A toy robot's left upper arm is two shells closed round its joints, and this is the rear one. Sizes run outward from the shoulder's swing axis and down from its lift axis: a driving flange, with a 28 mm disc ending 15.4 mm out, carries a 12 mm square standing on its corner out to 25 mm, with lugs behind a wall from 17.1 mm, and turns the arm with up to 0.18 N m. The elbow lies 53 mm down, where a 6.8 mm pin passes through; a 22 mm forearm disc turns inside 29 mm and a 24.6 mm cap outside 40 mm. A side pad, 39 x 19 mm, is held between the shells 49.5 mm out, and two 2.6 mm screws enter from the rear, 38 mm out and 33 down, and 39 out and 3 up. A child forcing the elbow against its stop loads it with 0.9 N m. We need 50,000 a year.

The flange's square stands on its corner, so each shell needs only a V notch, which draws cleanly from the mould and centres itself as the screws close. The notch is 0.03 mm tight on each face, so the arm has no play. The shell's 1.6 mm end wall sits between the flange's disc and its lugs, which stops the arm from pulling off.

At the elbow the shell forms half an eye, 21 mm across and 11 mm wide, with a 2.8 mm wall. Forcing the joint puts 0.9 N m into it. The arm's end wall above it is therefore thickened from 1.6 to 3.6 mm at the seam, and two 2 mm ribs carry the load up into the arm. Even if this shell took it all, the eye's neck, 11 x 7.8 mm less a core 5.2 mm deep, which is 5.4 mm wide for the first 3.2 mm from the seam and 4.6 mm beyond, has a section modulus of about 67 mm³ and would bear 900 / 67 = 13 MPa, where ABS yields at about 40.

The rest is a 1.6 mm ABS skin, parted at the seam. Screw tubes run 8 and 7 mm past the seam to the front shell's bosses, so short screws reach. A window in the outer side shows the pad, and a rib behind it keeps the pad from being pushed in.

The part in build123d (millimetres):

```python
"""Left rear upper arm. x runs outward from the swing axis, y up from the lift axis (the elbow is at y = -53), z forward from the seam; the shell is drawn in front of the seam and mirrored to the rear."""

import functools
import math
from build123d import *

WALL = 1.6
DRAFT = 1.5
PLAY = 0.15
CRUSH = 0.03
PILOT, CLEAR, BOSS, WELL, FLOOR = 2.1, 2.9, 5.2, 5.6, 1.6  # for 2.6 mm tapping screws
UPPER_ARM = 53
UPPER_SCREWS = {(38, -33): 8, (39, 3): 7}
HOLDER_X = (-19, 13)
HORN_GAP = 0.08
FLANGE_SQUARE = 12
FLANGE_TURN = 45
ELBOW_PIN = 6.8
ELBOW_DISC = 11
UPPER_SHELL = ([(29, 18, 2), (48, 14, 2), (53, 6.5, 3), (53, -37, 3), (49, -46, 1.5), (23, -46, 2), (19, -24, 9), (24, 1, 8)],
               ((9, 9, 11, 11, 9, 7, 9, 8), None, 1.5),
               ((13.5, 12.5, 17, 19, 14, 14.5, 20.5, 18), [(31.5, 17), (45, 13.5), (47, 1), (47, -28), (46, -45.2), (30, -45.2), (29, -24), (30, 0)], 1.5),
               (21.5, [(35, -8), (41, -8), (43, -12), (43, -23), (41, -27), (35, -27), (33, -23), (33, -12)], 1.5))
BARREL_R, BARREL_X, PAD_X = 14.5, 15.4, 49.5
EYE_R, EYE_X, EYE_WALL, CAP_R = 10.5, (29, 40), 2.8, 12.3
UPPER_PAD = [(4.5, -6, 6), (-15, -9.5, 12), (-34.5, -6, 6), (-34.5, 6, 6), (-15, 9.5, 12), (4.5, 6, 6)]


def lean(depth, degrees=DRAFT):
    return abs(depth) * math.tan(math.radians(degrees))


def inset(outline, by):
    """The outline with each side moved inward, and its roundings to match."""
    p = [Vector(q[0], q[1]) for q in outline]
    turn = math.copysign(1, sum(a.cross(b).Z for a, b in zip(p, p[1:] + p[:1])))
    out = []
    for i, q in enumerate(outline):
        a, b = (Vector(0, 0, turn).cross(v).normalized() for v in (p[i] - p[i - 1], p[(i + 1) % len(p)] - p[i]))
        moved = p[i] + (a + b) * (by / (1 + a.dot(b)))
        out.append((moved.X, moved.Y, *(r and max(r - by * a.cross(b).Z * turn / (1 + a.dot(b)), 0.3) for r in q[2:])))
    return out


def share(rounding, side):
    """The part of a side that a corner's rounding takes: half at most, and no sliver is left."""
    return rounding / side if rounding < 0.45 * side else 0.5


def shares(outline):
    return [tuple(share(q[2], math.dist(q[:2], o[:2])) if len(q) > 2 else 0 for o in (outline[i - 1], outline[(i + 1) % len(outline)])) for i, q in enumerate(outline)]


def spans(points, cuts, closed=True):
    """Control points of the lines and corner curves along a polygon."""
    out = []
    for i, (p, (before, after)) in enumerate(zip(points, cuts)):
        k = (i + 1) % len(points)
        start = p + (points[k] - p) * after
        if before and after:
            out.append([p + (points[i - 1] - p) * before, p, start])
        if (closed or k) and after + cuts[k][0] < 0.999:
            out.append([start, points[k] + (p - points[k]) * cuts[k][0]])
    return out


def patched(rings, cuts, rounds):
    """A solid through rings of points, with rounded corners along and between the rings."""
    faces, columns = [], list(zip(*(spans(ring, cuts) for ring in rings)))
    for column in columns:
        rails = [spans(list(rail), rounds, closed=False) for rail in zip(*column)]
        for net in zip(*rails):
            corners = [net[0][0], net[0][-1], net[-1][-1], net[-1][0]]
            flat = len(net) == len(net[0]) == 2 and abs((corners[1] - corners[0]).cross(corners[2] - corners[0]).normalized().dot(corners[3] - corners[0])) < 1e-9
            faces.append(Face(Wire.make_polygon(corners)) if flat else Face.make_bezier_surface([list(rail) for rail in net]))
    for end in (0, -1):
        faces.append(Face(Wire([Edge.make_bezier(*c[end]) if len(c[end]) > 2 else Edge.make_line(*c[end]) for c in columns])))
    return Solid(Shell(faces))


def pillow(form, wall=0.0):
    """A sculpted half on z = 0; with wall, the room that far inside it, which reaches 1 below the seam."""
    outline, rings, radii = form[0], [[Vector(x, y) for x, y, _ in form[0]]], []
    for height, shape, radius in form[1:]:
        below = [(p.X, p.Y) for p in rings[-1]]
        heights = lambda flat: [height(*q[:2]) for q in flat] if callable(height) else height if isinstance(height, tuple) else [height] * len(flat)
        if shape is None:
            shape = [inset(below, lean(h - p.Z))[i] for i, (h, p) in enumerate(zip(heights(below), rings[-1]))]
        elif not isinstance(shape, list):
            shape = inset(below, shape)
        rings.append([Vector(q[0], q[1], h) for q, h in zip(shape, heights(shape))])
        radii.append(radius)
    top = height if callable(height) else lambda x, y: height
    if wall:
        n = len(outline)
        turn = math.copysign(1, sum(a.cross(b).Z for a, b in zip(rings[0], rings[0][1:] + rings[0][:1])))
        facets = [[(b[(i + 1) % n] - a[i]).cross(b[i] - a[(i + 1) % n]).normalized() * turn for i in range(n)] for a, b in zip(rings, rings[1:])]
        facets.append([Vector(top(0, 0) - top(1, 0), top(0, 0) - top(0, 1), 1).normalized()] * n)
        moved = []
        for k, ring in enumerate(rings):
            moved.append([])
            for i, p in enumerate(ring):
                normals = [f[j] for f in facets[max(k - 1, 0):k + 1] for j in (i - 1, i)]
                a, b, c = (sum((m * m.dot(e) for m in normals), e * 0.04) for e in (Vector(1, 0, 0), Vector(0, 1, 0), Vector(0, 0, 1)))
                pull = sum(normals, Vector()) * (-1.01 * wall / a.dot(b.cross(c)))
                moved[-1].append(p + Vector(pull.dot(b.cross(c)), pull.dot(c.cross(a)), pull.dot(a.cross(b))))
        rings = moved
        rings[0] = [Vector(x, y, -1) for x, y, _ in inset(outline, wall - lean(1))]
        rings[1] = [Vector(*inset(outline, wall + lean(p.Z))[i][:2], p.Z) if form[1][1] is None else p for i, p in enumerate(rings[1])]
    crown = lambda x, y: Vector(x, y, top(x, y) - wall)
    rings[-1] = [crown(p.X, p.Y) for p in rings[-1]]
    middle = sum(rings[-1], Vector()) / len(outline)
    reach = min(radii[-1] / (sum((p - middle).length for p in rings[-1]) / len(outline)), 0.6)
    rings.append([p + (middle - p) * reach for p in rings[-1]] if len(outline) < 5 or len(form) > 3 else [crown(x, y) for x, y in inset([(p.X, p.Y) for p in rings[-1]], min(radii[-1], 1))])
    gaps = [sum((p - q).length for p, q in zip(a, b)) / len(a) for a, b in zip(rings, rings[1:])]
    rounds = [(0, 0), *((share(r, a), share(r, b)) for r, a, b in zip(radii, gaps, gaps[1:])), (0, 0)]
    rounds[-2] = (rounds[-2][0], 1)
    return patched(rings, shares(outline), rounds)


def slab(outline, z0, z1, draft=DRAFT):
    """The outline on z0, drawn to z1 and narrowing on the way."""
    rings = [[Vector(q[0], q[1], z) for q in shape] for z, shape in ((z0, outline), (z1, inset(outline, math.copysign(lean(z1 - z0, abs(draft)), draft))))]
    return patched(rings, shares(outline), [(0, 0), (0, 0)])


def oblong(x, y, width, height, rounding=0.0):
    return [(x + i * width / 2, y + j * height / 2, rounding) for i, j in ((-1, -1), (1, -1), (1, 1), (-1, 1))]


def post(at, d, z0, z1, draft=1.0):
    """A round post or hole of diameter d on z0, narrowing toward z1."""
    base, height = Plane((*at, z0), x_dir=(0.6, 0.8, 0), z_dir=(0, 0, z1 - z0)), abs(z1 - z0)
    return Solid.make_cone(d / 2, d / 2 - height * math.tan(math.radians(draft)), height, base) if draft else Solid.make_cylinder(d / 2, height, base)


def turned(profile, at=Plane.XY):
    """A profile of (radius, height, rounding) turned about the plane's normal."""
    points = [at.from_local_coords((0, -q[0], q[1])) for q in profile]
    edges = [Edge.make_bezier(*s) if len(s) > 2 else Edge.make_line(*s) for s in spans(points, shares(profile))]
    return Solid.revolve(Face(Wire(edges)), 360, Axis(at.origin, at.z_dir))


def union(first, *others):
    return first.fuse(*others) if others else first


def along_x(y=0.0, z=0.0):
    return Plane((0, y, z), x_dir=(0, 1, 0), z_dir=(1, 0, 0))


def rod(radius, start, end, at):
    return turned([(0, start), (radius, start), (radius, end), (0, end)], at)


def half_rod(radius, start, end, y=0.0, z=0.0):
    """The part above z of a round bar along x that lies on the seam, with drafted ends."""
    return rod(radius, start - 1, end + 1, along_x(y)) & slab(oblong((start + end) / 2, y, end - start, 2 * radius + 4), z, radius + 1, 1)


def skin(form, at):
    """The height of a form's skin over that place."""
    return max(p.Z for p, _ in form.find_intersection_points(Axis((*at, -5), (0, 0, 1))))


def cut(*shapes):
    add(shapes, mode=Mode.SUBTRACT, clean=False)


def join(*shapes):
    add(shapes, clean=False)


def hollow(room, *standing):
    """Takes the room out of the piece, and leaves the bosses and ribs that stand in it."""
    cut(room.cut(*standing))


def bosses(screws):
    return [post(at, BOSS, z, 45, -0.7) for at, z in screws.items()]


def pilots(screws, form):
    return [post(at, PILOT, z - 0.5, max(z + 7.4, skin(form, at) - 3), 0.5) for at, z in screws.items()]


def tubes(screws):
    return [post(at, WELL + 2.4, -z - 1, 45, -0.6) for at, z in screws.items()]


def screw_wells(screws):
    """Runs the tubes on past the seam to their bosses, and opens them for screw and driver."""
    join(*(post(at, WELL + 2.4, -z - 1, 0, -0.6) for at, z in screws.items()))
    cut(*(post(at, WELL, FLOOR - z, 50, -0.6) for at, z in screws.items()), *(post(at, BOSS + 2 * PLAY, -z, -z - 1.5, -8) for at, z in screws.items()))
    cut(*(post(at, CLEAR, -z - 0.5, FLOOR + 0.5 - z, 0) for at, z in screws.items()))


HORN_X = HOLDER_X[1] + HORN_GAP  # a horn's z = 0: the underside of its disc
FLANGE_DISC = BARREL_X - HORN_X


def flange_square(less=0.0):
    return slab(oblong(0, 0, FLANGE_SQUARE - less, FLANGE_SQUARE - less, 0.8), FLANGE_DISC - 1, 12 + 20 * abs(less), 0.7)


@functools.cache
def upper_arm_form(wall=0.0):
    return union(pillow(UPPER_SHELL, wall), half_rod(BARREL_R - wall, BARREL_X + wall, 35, z=-bool(wall)))


def elbow_eye(wall=0.0):
    eye = half_rod(EYE_R - wall, EYE_X[0] + wall, EYE_X[1] - wall, -UPPER_ARM, -bool(wall))
    return union(eye, slab(oblong(sum(EYE_X) / 2, 6 - UPPER_ARM, 10.2 - 2 * wall, 13), -bool(wall), 8 - wall)) if wall else eye


FLANGE_PLACE = Pos(HORN_X, 0) * along_x().location * Rot(0, 0, FLANGE_TURN)


def upper_arm_notches(grow=0.0):
    """For the flange's square, the pad, the elbow's pin, the forearm's disc and the elbow cap."""
    elbow = along_x(-UPPER_ARM)
    return [FLANGE_PLACE * flange_square(2 * (CRUSH - grow)), along_x() * slab(inset(UPPER_PAD, -PLAY - grow), PAD_X + 1, 55, 0),
            rod(ELBOW_PIN / 2 + PLAY + grow, 20, 45, elbow), half_rod(ELBOW_DISC + 0.4 + grow, 15, EYE_X[0] + 0.1 + grow, -UPPER_ARM, -1),
            half_rod(CAP_R + 0.4 + grow, EYE_X[1] - 0.1 - grow, 56, -UPPER_ARM, -1)]


@functools.cache
def upper_arm(side):
    form, (square, window, pin, *clear) = upper_arm_form(), upper_arm_notches()
    ribs = [slab(oblong(23.6, 0, 1.7, 26), BARREL_R, 0, 0.7), slab(oblong(PAD_X - 3.5, -18, 7.1, 1.6), 22, 2, 0.6)]
    # A thick end wall and two ribs carry the eye when the elbow is forced against its stop
    ribs += [slab(oblong(36, 7.2 - UPPER_ARM, 44, 7.4), 22, 0, 0.7), *(slab(oblong(x, -34, 2, 22), 22, 0, 0.6) for x in (30.2, 43.4 if side == "front" else 41))]
    with BuildPart() as piece:
        join(form)
        cut(*clear)
        join(elbow_eye())
        hollow(upper_arm_form(WALL), *ribs, *(bosses if side == "front" else tubes)(UPPER_SCREWS))
        cut(elbow_eye(EYE_WALL))
        cut(square, window, pin)
        if side == "front":
            cut(*pilots(UPPER_SCREWS, form))
        else:
            screw_wells(UPPER_SCREWS)
    return piece.part


shape = upper_arm("rear")
about = Plane.XY

with BuildPart() as piece:
    join(shape.mirror(about))

result = piece.part
```
